An infrared sensor reads a hot vial through a small window. This part keeps the line of sight open between them and holds the window in its seat. Datum: the window's outer face, on the common axis.

- The window is 8 mm across. Round its rim lies an O-ring of 1.5 mm cord, in a 10.3 mm bore that runs on 3.5 mm past the datum towards the sensor.
- The sensor's thread ends 36.5 mm from the datum. A nose 6.1 mm across stands 3 mm further in.
- The part enters from the sensor's side through a 10.3 mm hole.
- It crosses a microwave field of 400 W at 2.45 GHz and may warm by 100 K.
- The window's seat is cut in a PTFE liner round the vial, 18.5 mm from the vial's axis. The liner may warm as much, and then carries the window towards the sensor.
- It must never push on the window when hot.
- 300 a year.

The tube lies in the microwave field, so metal is out; PTFE passes the field and takes the heat. It grows a lot, though: 35.7 mm × 0.00012/K × 100 K = 0.43 mm. The liner grows too, and moves the window towards the sensor by 18.5 mm × 0.00012/K × 100 K = 0.22 mm. Together that is 0.65 mm. End play of 0.5 mm would cover the tube's growth alone; it would fall 0.15 mm short of both, and the tube would push on the hot window. So the tube is 35.7 mm long in a space of 36.5, and the 0.8 mm of end play leaves 0.15 mm free when hot.

The outside is 10 mm, which passes the 10.3 mm hole. The bore is 6.2 mm, so the sensor's nose enters it with 0.1 mm to spare and keeps the two in line. The end face between these diameters covers both the window's rim and its O-ring, so neither can work outward by more than the end play.

It is cut from rod, drilled through and faced. A 0.2 mm chamfer on the window end helps it into the bore.

The model, in FreeCAD:

```python
"""Sight tube. The infrared sensor looks through it. It backs the window and its O-ring, and has end play to grow in."""

import FreeCAD as App
import Part
from FreeCAD import Vector

LOAD_W = 116
GUIDE_WALL = 8
SIGHT_D = 10
SIGHT_BORE = 6.2
SIGHT_PLAY = 0.8  # for the tube's growth and the liner's
SENSOR_THREAD = 7
WINDOW = (8, 4)
WINDOW_SEAT = 18.5


length, r = LOAD_W / 2 + GUIDE_WALL - SENSOR_THREAD - WINDOW_SEAT - WINDOW[1] - SIGHT_PLAY, SIGHT_D / 2
tube = Part.makeCylinder(r, length)
tube = tube.makeChamfer(0.2, [e for e in tube.Edges if e.CenterOfMass.z < 0.01])
tube = tube.cut(Part.makeCylinder(SIGHT_BORE / 2, length + 2, Vector(0, 0, -1)))

result = tube
Part.show(result)
```
